- A fingertip turns this wheel to adjust a viewfinder to the user's eyesight.
- Datum: its own axis, z in mm forward from the back of the eyepiece hood.
- Hood: a 7.2 mm well, open at one side for the finger, with its floor at z 4.4 to 5.6 and a 2.4 mm hole.
- Rubber washer on the floor's inner face, z 5.6 to 5.9, hole 1.95 mm: it must keep splashes out.
- Cam sleeve, z 5.9 to 8 at most, bonded on: bore 2.24 mm with a flat 0.73 mm from the axis. It must turn with the wheel.
- A lens carrier slides on the shaft in front of the sleeve, hole 2.35 mm.
- Far bearing: 2.3 mm hole from z 16 on.
- A spring pushes the sleeve back with about 1 N. 200,000 a year.

Knob and shaft are one ABS moulding, because a joint between them would sit right at the seal.

The knob is 6.2 mm across and lies at z 0.5 to 4, just below the hood's back, so it is not turned by accident. Twenty grooves give the fingertip hold. A 3.8 mm shoulder, 0.4 mm high, runs on the well's floor and keeps the grooved rim off it.

Through the floor and the washer the shaft is a full 2.2 mm round, since a flat there would let water past. Only beyond z 5.9 does it become a D, with its flat 0.7 mm from the axis, to drive the sleeve.

It runs on to z 17.2, which puts 1.2 mm into the far bearing. This second bearing limits how far the off-centre push on the cam can tilt the shaft. It tapers to about 1.9 mm there, so that it leaves the mould.

The model, in CadQuery:

```python
"""Dioptre wheel."""

import math
import cadquery as cq

RIB = 1.2
DRAFT = 0.6
LIP_T = 0.3
WHEEL_D = 6.2
WHEEL_RIBS = 20
WHEEL_Z = 4
SHOULDER_Z = 4.4
SPINDLE = 2.2
TOWER_Z = 16


def rod(at, d, length, way=(0, 0, 1)):
    """A round that narrows by its draft along its way."""
    tip = d / 2 - length * math.tan(math.radians(DRAFT))
    return cq.Solid.makeCone(d / 2, tip, length, cq.Vector(*at), cq.Vector(*way))


grooves = (
    cq.Workplane("XY")
    .polarArray(WHEEL_D / 2, 180 / WHEEL_RIBS, 360, WHEEL_RIBS)
    .eachpoint(lambda loc: rod((0, 0, 0), 0.55, SHOULDER_Z + 0.5).moved(loc))
)
wheel = cq.Workplane(obj=rod((0, 0, WHEEL_Z), WHEEL_D, 3.5, (0, 0, -1))).cut(grooves)

shoulder = cq.Workplane("XY", origin=(0, 0, WHEEL_Z)).circle(3.8 / 2).extrude(SHOULDER_Z - WHEEL_Z)
spindle = cq.Workplane("XY", origin=(0, 0, SHOULDER_Z)).circle(SPINDLE / 2).extrude(RIB + LIP_T)

block = (
    cq.Workplane("XY", origin=(0, 0, SHOULDER_Z))
    .center(0, (0.7 - 3) / 2)
    .rect(6, 0.7 + 3)
    .extrude(20 - SHOULDER_Z, taper=DRAFT)
)
tower = cq.Workplane(obj=rod((0, 0, SHOULDER_Z), SPINDLE, TOWER_Z + RIB - SHOULDER_Z)).intersect(block)

result = wheel.union(shoulder).union(spindle).union(tower)
```
